Behind the battery of a delivery robot, a 3 mm plastic skirt of 255 mm inside radius has a gap that is closed by a door of the same curve. The skirt ends 21 degrees either side of the rear centreline. The door has two 4.5 mm screw holes near each end, 18.5 degrees from that line and 44 mm apart in height. Design the piece that joins door and skirt at each end, 300 a year. The door comes off whenever the battery is changed, and a clumsy docking puts 50 N on each end. A castor's wheel sweeps a 69 mm radius about a point 148 mm behind and 104 mm beside the robot's centre.

One half of the piece stays on the skirt for good, and the other half is a seat for the door. So it is a curved strip, 4 mm thick and 68 mm high, from 16 to 27 degrees off the rear line. About 27 mm of its width is bonded inside the skirt, and 22 mm lies behind the door. The door presses inward at its screws, 24 mm from the middle of that bond, so 50 N also pries at it: 0.03 MPa of even pull and 0.15 MPa from the lever make 0.18 MPa at the skirt's end. That is still little for a structural glue.

Screws that are undone often should not run in plastic. Two bosses, 10 mm across, hold M4 threaded inserts 8 mm long in blind 5 mm holes. They reach 11 mm in from the strip's face. The castor's wheel still passes 7 mm from the strip's far end.

Curve and bosses make it awkward to mill, and 300 a year do not pay for a mould, so it is sintered from nylon powder. It is the same above and below its middle, so turned over it fits the other end.

CAD program (CadQuery, mm):

```python
"""Door post. Bonded inside an end of the skirt; the door lies on its other half."""

import math

import cadquery as cq

BASE_R = 258
SKIN_T = 3
DOOR_SCREW_ANGLE = 18.5
DOOR_POST_ANGLES = (16, 27)
DOOR_POST_H = 68
DOOR_SCREW_PITCH = 44
GLUE = 0.15
RAIL_T = 4
INSERT_D = 5
INSERT_L = 8
SIDES = (-1, 1)


def on_skirt(angle, radius=BASE_R):
    a = math.radians(angle)
    out = cq.Vector(math.cos(a), math.sin(a), 0)
    return cq.Workplane(cq.Plane(origin=out * radius, xDir=(0, 0, 1), normal=out))


face = BASE_R - SKIN_T - GLUE
screws = [(side * DOOR_SCREW_PITCH / 2, 0) for side in SIDES]

post = (
    cq.Workplane("XZ")
    .center(face - RAIL_T / 2, 0)
    .rect(RAIL_T, DOOR_POST_H)
    .revolve(
        DOOR_POST_ANGLES[1] - DOOR_POST_ANGLES[0],
        (-(face - RAIL_T / 2), 0),
        (-(face - RAIL_T / 2), 1),
    )
    .rotate((0, 0, 0), (0, 0, 1), 180 - DOOR_POST_ANGLES[1])
)
bosses = (
    on_skirt(180 - DOOR_SCREW_ANGLE, face - RAIL_T / 2)
    .pushPoints(screws)
    .circle(INSERT_D)
    .extrude(-(INSERT_L + 1))
)
holes = (
    on_skirt(180 - DOOR_SCREW_ANGLE, face)
    .pushPoints(screws)
    .circle(INSERT_D / 2)
    .extrude(INSERT_L + 1.5, both=True)
)

result = post.union(bosses).cut(holes)
```
